Two connectors bring power and signals into a wafer robot, through an opening in its service panel. They need a carrier that comes off toward the inside with all cables attached, because a closed drive belt 350 mm round must pass over it.

Positions are x from the robot's centre line and z above its foot:
- Panel opening: x -40 to 69, z 34 to 78. M3 screws come through the panel at x -30 and 58, z 30.5 and 81.5.
- Power connector at (48, 56): 29 mm body, M3 at ±14.7 both ways, 31 mm deep overall.
- D-sub at (-12, 56): body 38 × 10.6 mm, M3 posts 23.5 mm to each side.
- Both flanges lie on the carrier's outer face, inside the opening.
- Room behind the panel: x -50 to 81, z 22 to 92.
- All screws are driven from outside. The carrier takes the push and pull of plugging.
- 200 a year.

The carrier has to be larger than the opening, to seat from inside, yet slim enough for the belt. I make it a flat plate of 125 × 60 mm, which overlaps the opening by 8 mm all round. Passed endways with its connectors, it measures about 2 × (60 + 31) = 182 mm round, well inside a 350 mm belt.

It is laser-cut from 2 mm stainless steel 304 and tumbled. Every feature is a through cut, so no bending or milling follows, only the tapping of six holes and the pressing in of four nuts.

The power connector's four screw holes are 4.2 mm, for M3 press nuts on the inner face, of the hardened kind sold for stainless sheet. The D-sub's two and the four for the panel screws are 2.5 mm, tapped M3. All screws then go in from outside, with no loose nut behind the panel. The power connector gets a 29.5 mm hole, and the D-sub a 38.8 × 11.4 mm window, which leaves 0.4 mm round its body. The corners have 3 mm radii.

Six holes are tapped because press nuts there would sit too near an edge. An M3 press nut needs about 4.8 mm from its centre to the edge of the sheet, but the D-sub's two holes have only 23.5 - 19.4 = 4.1 mm to the window, and the four for the panel screws have 4.5 mm to the plate's long edges. The 2 mm sheet gives these six four threads each. The power connector's press nuts have 6.0 mm to its hole.

The part in CadQuery (millimetres):

```python
"""Connector plate. Comes off inward with the whole harness, so that a new turn belt can be passed over it.

Drawn flat: y is the height above the robot's foot, and the inner face lies on z = 0.
"""

import cadquery as cq


def four(x, y, centre=(0, 0)):
    return [(centre[0] + i * x, centre[1] + j * y) for i in (1, -1) for j in (1, -1)]


CLINCH_HOLE = 4.2  # M3 press nuts and standoffs
TAP_HOLE = 2.5  # tapped M3, where a press nut would sit too near an edge
BRACKET_T = 2
POWER_AT = (48, 56)
SIGNAL_AT = (-12, 56)
PLATE_X = (-48, 77)
PLATE_Z = (26, 86)
PLATE_SCREWS = four(44, 25.5, (14, 56))
POWER_SCREWS, SIGNAL_SCREWS = four(14.7, 14.7, POWER_AT), [(SIGNAL_AT[0] + x, SIGNAL_AT[1]) for x in (23.5, -23.5)]


def plate(x, y, r):
    return (
        cq.Workplane("XY")
        .center(sum(x) / 2, sum(y) / 2)
        .rect(x[1] - x[0], y[1] - y[0])
        .extrude(BRACKET_T)
        .edges("|Z")
        .fillet(r)
    )


carrier = (
    plate(PLATE_X, PLATE_Z, 3)
    .faces(">Z")
    .workplane(origin=(0, 0, 0))
    .pushPoints(POWER_SCREWS)
    .hole(CLINCH_HOLE)
    .pushPoints(PLATE_SCREWS + SIGNAL_SCREWS)
    .hole(TAP_HOLE)
    .pushPoints([POWER_AT])
    .hole(29.5)  # MS3102, shell 20
)

# D-sub, shell B
signal_opening = (
    cq.Workplane("XY")
    .center(*SIGNAL_AT)
    .rect(38.8, 11.4)
    .extrude(BRACKET_T)
    .edges("|Z")
    .fillet(2)
)

result = carrier.cut(signal_opening)
```
